This part carries the swinging arm of a bench cut-off stand for an angle grinder. Datum: its seat on the base, directly under the pivot axis; Y forward, Z up.

- Base: two M6 threads on the centre line, at Y −15.5 and +18.5. The part must shift 7.5 mm to either side. The base ends at Y −26.
- Pivot pin: 10 mm, lying crosswise at Z 39. Separate caps hold it down, each with two M5 bolts, at X ±22.75 and Y ±9.5.
- Arm hub: 30.5 mm wide, 18 mm radius, cut back to 12 mm underneath. The cut's end faces must strike a stop 5.5 mm behind the axis with the arm up, and 5.5 mm ahead with it down, with up to 2.5 kN.
- Return spring: its lower hook, of 2.3 mm wire, sits at Y −34, just under seat level, and pulls up with 56 to 157 N.
- Workshop grit and damp. 20,000 a year.

The pin, both stops and the spring all load this part, so I make it one casting that closes those forces within itself. At 20,000 a year it is die-cast in A380, tapped and powder coated, with the pin seats and the M5 threads masked: a coat of some 0.08 mm would keep the 10 mm pin from bedding in its 10 mm seats.

- Two towers, 15 x 34 mm at the foot, carry the pin in half-round seats, so arm and pin drop in together. They are cored from below to 3 mm walls. A 10 mm roof gives the M5 bolts two diameters of thread.
- A cross web ties the towers and is the stop for both ends of the swing. It is 12 mm wide at its foot and hollow, and its top lies 12.5 mm below the axis, 0.5 mm clear of the cut-back hub.
- The flange is 5.5 mm thick. Two crosswise slots give the 7.5 mm shift each way.
- A lug reaches back to Y −37, past the base's edge. The hook passes through its slot and lies round a rounded saddle below.

CAD program (FreeCAD, mm):

```python
"""Bracket."""

import math

import FreeCAD as App
import Part
from FreeCAD import Vector

DRAFT, CORE_DRAFT = 1, 2
TABLE = 24
SLOT_W = 6.6
PAD_Y = (-109.5, -75.5)
PIVOT_Y = -94
PIVOT_Z = 63
PIN_BORE = 10
FLANGE_W, FLANGE_Y, FLANGE_T, BRACKET_SHIFT = 62, (-26, 29), 5.5, 7.5
TOWER_X, TOWER_W, TOWER_L, TOWER_H = 22.75, 15, 34, PIVOT_Z - TABLE
TOWER_ROOF = 10
WEB_T, WEB_WALL, WEB_DROP = 12, 3.5, 12.5  # a hollow beam
CAP_BOLT_Y = 9.5
CAP_BOLT_D = 5
CAP_BOLTS = [(i * TOWER_X, j * CAP_BOLT_Y) for i in (-1, 1) for j in (-1, 1)]
LUG_TIP_Y, LUG_BAR, LUG_SLOT = -37, 5.5, (8, 4.5)
SADDLE_Y, SADDLE_H = LUG_TIP_Y + LUG_BAR / 2, 2.5  # the spring's hook lies round a saddle between the lug's tip and slot


def belt(circles, z):
    """The outline of a belt laid anticlockwise round circles (x, y, r); a negative r is a hollow corner."""
    outs = []
    for (x0, y0, r0), (x1, y1, r1) in zip(circles, circles[1:] + circles[:1]):
        dx, dy = x1 - x0, y1 - y0
        outs.append(math.atan2(dy, dx) - math.acos((r0 - r1) / math.hypot(dx, dy)))

    def point(circle, angle):
        x, y, r = circle
        return Vector(x + r * math.cos(angle), y + r * math.sin(angle), z)

    edges = []
    for i, circle in enumerate(circles):
        start, end = outs[i - 1], outs[i]
        turn = (end - start) % (2 * math.pi)
        if circle[2] < 0:
            turn -= 2 * math.pi
        following = circles[(i + 1) % len(circles)]
        edges.append(Part.Arc(point(circle, start), point(circle, start + turn / 2), point(circle, end)).toShape())
        edges.append(Part.LineSegment(point(circle, end), point(following, end)).toShape())
    return Part.Wire(edges)


def drafted_belt(circles, z, height, draft):
    """A belt's outline raised from z by height (down if negative), narrowing by the draft."""
    inset = abs(height) * math.tan(math.radians(draft))
    far = [(x, y, r - inset) for x, y, r in circles]
    return Part.makeLoft([belt(circles, z), belt(far, z + height)], True, True)


def rounded_block(points, z, width, length, height, draft, r=2):
    """Drafted blocks with rounded corners, standing at the points."""
    a, b = width / 2 - r, length / 2 - r
    return [
        drafted_belt(
            [(x + a, y - b, r), (x + a, y + b, r), (x - a, y + b, r), (x - a, y - b, r)],
            z, height, draft,
        )
        for x, y in points
    ]


def edges_at(shape, z):
    """The edges that lie level at height z."""
    return [e for e in shape.Edges if abs(e.CenterOfMass.z - z) < 0.01]


def bracket_casting():
    side, rear, front = FLANGE_W / 2 - 2, FLANGE_Y[0], FLANGE_Y[1]
    tower_points = [(-TOWER_X, 0), (TOWER_X, 0)]

    towers = rounded_block(tower_points, FLANGE_T, TOWER_W, TOWER_L, TOWER_H - FLANGE_T, DRAFT)
    # the flange, with the spring's lug behind
    flange = drafted_belt(
        [
            (side, rear + 2, 2), (side, front - 2, 2), (-side, front - 2, 2), (-side, rear + 2, 2),
            (-14, rear - 5, -5), (0, LUG_TIP_Y + 5, 5), (14, rear - 5, -5),
        ],
        0, TOWER_H + 1, DRAFT,
    )
    bracket = Part.makeBox(2 * FLANGE_W, 2 * FLANGE_W, FLANGE_T, Vector(-FLANGE_W, -FLANGE_W, 0))
    bracket = bracket.multiFuse(towers).removeSplitter()
    tower_feet = [
        e for e in edges_at(bracket, FLANGE_T)
        if abs(e.CenterOfMass.x) < TOWER_X + TOWER_W and abs(e.CenterOfMass.y) < TOWER_L
    ]
    bracket = bracket.makeFillet(1.5, tower_feet)
    bracket = bracket.makeFillet(0.5, edges_at(bracket, TOWER_H))
    bracket = bracket.common(flange)

    # The cross web ties the towers and stops the arm both ways
    web_top = TOWER_H - WEB_DROP
    web_half = WEB_T / 2 - (web_top - FLANGE_T) * math.tan(math.radians(CORE_DRAFT))
    web = Part.Face(Part.makePolygon([
        Vector(-TOWER_X, -WEB_T / 2, FLANGE_T),
        Vector(-TOWER_X, WEB_T / 2, FLANGE_T),
        Vector(-TOWER_X, web_half, web_top),
        Vector(-TOWER_X, -web_half, web_top),
        Vector(-TOWER_X, -WEB_T / 2, FLANGE_T),
    ])).extrude(Vector(2 * TOWER_X, 0, 0))

    # cored from below
    core_h = TOWER_H - TOWER_ROOF
    tower_cores = [
        core.makeFillet(0.8, edges_at(core, core_h))
        for core in rounded_block(tower_points, 0, TOWER_W - 6, TOWER_L - 6, core_h, CORE_DRAFT)
    ]
    web_core_h = TOWER_H - WEB_DROP - WEB_WALL
    web_core = rounded_block(
        [(0, 0)], 0, 2 * TOWER_X - TOWER_W, WEB_T - 2 * WEB_WALL + 1, web_core_h, CORE_DRAFT,
    )[0]
    web_core = web_core.makeFillet(0.8, edges_at(web_core, web_core_h))

    slots = [
        drafted_belt(
            [(-BRACKET_SHIFT, y - PIVOT_Y, SLOT_W / 2), (BRACKET_SHIFT, y - PIVOT_Y, SLOT_W / 2)],
            0, FLANGE_T, -3,
        )
        for y in PAD_Y
    ]
    pin_bore = Part.makeCylinder(PIN_BORE / 2, FLANGE_W, Vector(-FLANGE_W / 2, 0, TOWER_H), Vector(1, 0, 0))
    lug_slot_y = LUG_TIP_Y + LUG_BAR + LUG_SLOT[0] / 2
    lug_slot_r = LUG_SLOT[1] / 2
    lug_slot_reach = LUG_SLOT[0] / 2 - lug_slot_r
    lug_slot = drafted_belt(
        [(0, lug_slot_y - lug_slot_reach, lug_slot_r), (0, lug_slot_y + lug_slot_reach, lug_slot_r)],
        0, FLANGE_T, -3,
    )
    saddle_r = (LUG_BAR - 1) / 2
    saddle_reach = (LUG_BAR + 1) / 2 - saddle_r
    saddle = drafted_belt(
        [(-saddle_reach, SADDLE_Y, saddle_r), (saddle_reach, SADDLE_Y, saddle_r)],
        0, -SADDLE_H, 20,
    )

    bracket = bracket.fuse(web).removeSplitter()
    for tool in tower_cores + [web_core] + slots + [pin_bore, lug_slot]:
        bracket = bracket.cut(tool)
    return bracket.fuse(saddle)


casting = bracket_casting()

# the cap's bolt holes run through the tower roofs into the cores
for x, y in CAP_BOLTS:
    hole = Part.makeCylinder(CAP_BOLT_D / 2, TOWER_ROOF + 2, Vector(x, y, TOWER_H), Vector(0, 0, -1))
    casting = casting.cut(hole)

result = casting.removeSplitter()
Part.show(result)
```
